This pole is the left side of a folding deck chair's seat frame, and its rear end is a foot on the ground. Measured from its front end, it takes glued crossbar tenons on its inner side at 35 and 1,070 mm (19.9 mm across) and at 71 mm (23.9), their tips 12 mm past its axis, each crossed by a 3.9 × 34 mm pin from below. It turns at 305 mm on a 10 mm steel sleeve, whose 18 × 2.3 mm head must lie flush on the inner side. Four stops with 11.9 mm tenons stand on top at 700, 810, 920 and 1,030 mm, reaching 14 mm past the axis. A 25 mm bar, lying against the front of a 23 mm stop, presses down with up to 505 N. The neighbouring rail's face is 22.2 mm from the axis. The chair lives outdoors, should be light, and 2,000 of these rails are needed a year.

The rail has to be light and still bend safely where it is drilled. I use bamboo, 38 mm across with a 22 mm bore and 1,105 mm long, which leaves 3.2 mm to the neighbouring rail, and 2.0 at a ring.

The worst load behind the pivot sits at 676 mm, 371 mm from the pivot and 423 mm from the foot: 505 N gives 100 N·m. With a 12 mm socket through the top wall, that is about 30 MPa, against 105 or more at breaking.

All sockets are blind. Those for the crossbars leave 7 mm of wall outside the middle of their floors, but the rail is round, and at the floor's edge 3.4 mm is left, or 2.0 at the wider socket at 71 mm. Those for the stops leave 5 mm below, and 3.8 at the edge. The pivot hole is 10.5 mm, with a 19 × 3 mm seat for the sleeve's head.

Both ends are cut near a ring of the cane, rounded to 6 mm, and bored 25 mm for a plug that keeps water out there. But the pivot hole opens into the bore and is 0.5 mm wider than its sleeve, so rain can seep in and run down to the foot, where the plug would hold it. A 5 mm drain through the lower wall at 1,087 mm, just ahead of the rear plug, lets it out. On its way the water passes under the rear crossbar's tenon, through a gap of up to 0.9 mm on either side of the pin, so glue is wiped out of that gap through the open end before the plug goes in. The rings fall clear of the holes. Every hole is placed from the front end as datum, so that the stops line up with those on the right rail. The pin holes wait until the crossbars are glued in, and are then drilled through rail and tenon together.

The model, in OpenSCAD:

```openscad
// Left seat rail.

$fn = 96;
EPS = 0.1;

LEFT = 1;
ABOVE = [0, 0, 0];  // turns that point a drill's mouth
BELOW = [180, 0, 0];
BORE = 22;  // the rail is hollow
NODE_RISE = 1.2;  // height
NODE_CREST = 3;  // half the crest
NODE_FLANK = 15;  // half the swelling
SCAR_R = 3;  // the ring on each node
SCAR_DEPTH = 0.6;
END_NODE = 10;  // from an end that is cut near a node
KNOB_R = 6;
PLUG_SEAT_D = 25;
PLUG_SEAT_DEPTH = 14.4;  // a plug is flush when its chamfer lands on the cone of its drilled seat
DRILL_POINT = 118;
SOCKET_D = 20;
SOCKET_FLOOR = 12;  // the floor lies past the pole's axis, in the far wall
FRONT_SOCKET_D = 24;
PEG_SOCKET_D = 12;  // slim, to leave the seat rail its strength
PEG_FLOOR = 14;
PIN_HOLE = 4;
PIN_LENGTH = 34;
PIVOT_HOLE = 10.5;
NUT_SEAT_D = 19;
NUT_SEAT_DEPTH = 3;
SEAT_D = 38;
SEAT_LENGTH = 1105;
SEAT_PIVOT = 305;
FRONT_BAR_AT = 35;
FRONT_SLING_BAR_AT = 71;
REAR_BAR_AT = 1070;
SEAT_BARS = [FRONT_BAR_AT, FRONT_SLING_BAR_AT, REAR_BAR_AT];
SEAT_NODES = [END_NODE, 370, 730, SEAT_LENGTH - END_NODE];
DRAIN_D = 5;
DRAIN_AT = SEAT_LENGTH - 18;  // rain that enters at the pivot runs out just ahead of the rear plug
PEG_FIRST = 700;
PEG_PITCH = 110;
PEG_COUNT = 4;
PEGS = [for (k = [0 : PEG_COUNT - 1]) PEG_FIRST + k * PEG_PITCH];

// Outlines are lists of [radius, place along the pole].

// The corners of a cane's outline at its nodes.
function swellings(d, nodes) =
    let (r = d / 2, crest = r + NODE_RISE)
    [for (x = nodes)
        for (p = [[r, x - NODE_FLANK], [crest, x - NODE_CREST], [crest, x + NODE_CREST], [r, x + NODE_FLANK]]) p];

// The centres of the arcs that ring the nodes.
function scars(d, nodes) = [for (x = nodes) [d / 2 + NODE_RISE + SCAR_R - SCAR_DEPTH, x]];

// A pole's outline from end to end, with rounded ends. An end at a node keeps the node's thickness.
function pole_skin(length, d, nodes) =
    let (
        shoulder = d / 2 + NODE_RISE - KNOB_R,
        corners = swellings(d, nodes),
        step = 7.5
    )
    concat(
        [for (a = [0 : step : 90]) [shoulder + KNOB_R * sin(a), KNOB_R - KNOB_R * cos(a)]],
        [for (i = [2 : len(corners) - 3]) corners[i]],
        [for (a = [90 : -step : 0]) [shoulder + KNOB_R * sin(a), length - KNOB_R + KNOB_R * cos(a)]]
    );

// Holes are [place along the pole, the way they open, diameter, depth].
function sockets(d, places, mouth, size = SOCKET_D, floor_at = SOCKET_FLOOR) =
    [for (x = places) [x, mouth, size, d / 2 + floor_at]];

function pin_holes(places, depth) = [for (x = places) [x, BELOW, PIN_HOLE, depth]];

function seat_holes(side) =
    let (
        inward = [side * 90, 0, 0],
        pivot = [
            [SEAT_PIVOT, inward, NUT_SEAT_D, NUT_SEAT_DEPTH],
            [SEAT_PIVOT, inward, PIVOT_HOLE, SEAT_D]
        ],
        bars = concat(
            sockets(SEAT_D, [FRONT_BAR_AT, REAR_BAR_AT], inward),
            sockets(SEAT_D, [FRONT_SLING_BAR_AT], inward, FRONT_SOCKET_D)
        )
    )
    concat(
        bars,
        sockets(SEAT_D, PEGS, ABOVE, PEG_SOCKET_D, PEG_FLOOR),
        pin_holes(SEAT_BARS, PIN_LENGTH),
        pivot
    );

module plug_seat() {
    bit = PLUG_SEAT_D / 2;
    polygon([
        [0, -EPS],
        [bit, -EPS],
        [bit, PLUG_SEAT_DEPTH],
        [0, PLUG_SEAT_DEPTH + bit / tan(DRILL_POINT / 2)]
    ]);
}

module cane(length, d, nodes) {
    rotate([0, 90, 0])
        rotate_extrude()
            difference() {
                polygon(concat([[BORE / 2, length], [BORE / 2, 0]], pole_skin(length, d, nodes)));

                for (p = scars(d, nodes))
                    translate(p) circle(r = SCAR_R, $fn = 48);

                plug_seat();
                translate([0, length]) mirror([0, 1]) plug_seat();
            }
}

module drill(d, x, mouth, size, depth) {
    reach = depth < d ? depth : 2 * d;
    translate([x, 0, 0])
        rotate(mouth)
            translate([0, 0, d / 2 - reach])
                cylinder(d = size, h = reach + EPS);
}

module seat_rail(side) {
    difference() {
        cane(SEAT_LENGTH, SEAT_D, SEAT_NODES);

        for (hole = seat_holes(side))
            drill(SEAT_D, hole[0], hole[1], hole[2], hole[3]);

        // The rail swells here towards its end ring, so the drain is cut from the axis out through the lower wall
        translate([DRAIN_AT, 0, -SEAT_D])
            cylinder(d = DRAIN_D, h = SEAT_D);
    }
}

seat_rail(LEFT);
```
